- Two of these arms hold a short round bar in front of a cable bay's sill. A hand lifts the bay's cover and tips it forward about the bar. The cover's clip hooks behind the bar, but doesn't rest on it at that height.
- Datum: the bar's centre. The bar is 8 mm in diameter and 128 mm long. The cover's clip needs the middle 112 mm.
- Sill: its flat front face is 45.8 mm behind the datum. The face is free from 14 mm to 34 mm below the datum.
- Cover, lifted ready to tip: the inside of its skin is 4.2 mm in front of the datum. Its lower flange lies 18 to 20 mm below the datum and reaches 25.8 mm behind it.
- Motion: the cover turns 60° about the bar, top forward, so the flange swings back and up. The arm must stay clear of it.
- Load: the cover weighs about 5 kg. The hand carries it, but the two arms must be strong enough for all of it.
- Indoors.
- 3,600 a year.

The flange swings through the straight line between bar and sill, so a straight arm would block the cover. This arm arches over it.

The flange's tip sweeps a radius of √(25.8² + 20²) = 32.6 mm. The rear leg starts 33.8 mm behind the bar, which leaves 1.2 mm. This holds only while the hand keeps the cover lifted: if it sinks by √(33.8² − 25.8²) − 20 = 1.8 mm, the flange can meet the leg and stop the swing until the cover is lifted again. At 60° the tip has risen to 13.3 mm above the bar's centre, and the arch's underside is at 15 mm.

It is a flat 4 mm S235 plate, laser cut, with no bend. A half-round seat locates the bar for welding. The rear leg reaches 30 mm below the bar's centre and so laps the sill by 16 mm, enough for a weld on both sides.

The hand carries the cover, but with its whole weight on the bar each arm would take about 25 N. Where the 10 mm deep arch meets the rear leg, that gives 25 × 33.8 / (4 × 10² / 6) = 13 MPa. Powder coat follows welding.

The part in build123d (millimetres):

```python
"""Rest arm."""

import math
from build123d import *

SHEET = 2  # most panels, bent to an inside radius of one thickness
CELL_FRONT = 50
COVER_Z = (48, 571)
REST_D = 8
REST_Z = 82
REST_Y = SHEET + REST_D / 2 + 0.2
PLATE_T = 4


def outline(*points):
    """A face through (u, v) or (u, v, corner radius)."""
    if sum(a[0] * b[1] - a[1] * b[0] for a, b in zip(points, points[1:] + points[:1])) < 0:
        points = points[::-1]
    corners = []
    for before, here, after in zip(points[-1:] + points[:-1], points, points[1:] + points[:1]):
        corner, radius = Vector(*here[:2]), here[2] if len(here) > 2 else 0
        if not radius:
            corners.append([corner])
            continue
        back, on = (Vector(*before[:2]) - corner).normalized(), (Vector(*after[:2]) - corner).normalized()
        half = math.radians(back.get_angle(on)) / 2
        leg, rise = radius / math.tan(half), radius / math.sin(half) - radius
        corners.append([corner + back * leg, corner + (back + on).normalized() * rise, corner + on * leg])
    edges = []
    for here, after in zip(corners, corners[1:] + corners[:1]):
        if len(here) > 1:
            edges.append(Edge.make_three_point_arc(*here))
        if (after[0] - here[-1]).length > 1e-6:
            edges.append(Edge.make_line(here[-1], after[0]))
    return Face(Wire(edges))


def discs(d, centres=((0, 0),)):
    return [Face(Wire.make_circle(d / 2, Plane((u, v, 0)))) for u, v in centres]


def laid(plane, way, sketches):
    faces = [plane * face for sketch in sketches for face in (sketch if isinstance(sketch, list) else [sketch])]
    return [face if face.normal_at().dot(Vector(way)) > 0 else -face for face in faces]


def side(x, *sketches):
    """Sketches in y and z, to be extruded toward +x."""
    return laid(Plane.YZ.offset(x), (1, 0, 0), sketches)


half, sill, foot = REST_D / 2, CELL_FRONT + SHEET - REST_Y, COVER_Z[0] + 4 - REST_Z
with BuildPart() as arm:
    extrude(side(-PLATE_T / 2, outline((1 - half, 0), (half + 3, 0, 1), (half + 3, 15, 4), (sill - 12, 15, 4), (sill - 12, foot, 3), (sill, foot),
                                       (sill, 25, 10),
                                       (1 - half, 25, 10))), PLATE_T)
    extrude(side(-PLATE_T / 2, discs(REST_D)), PLATE_T, mode=Mode.SUBTRACT)

result = arm.part
```
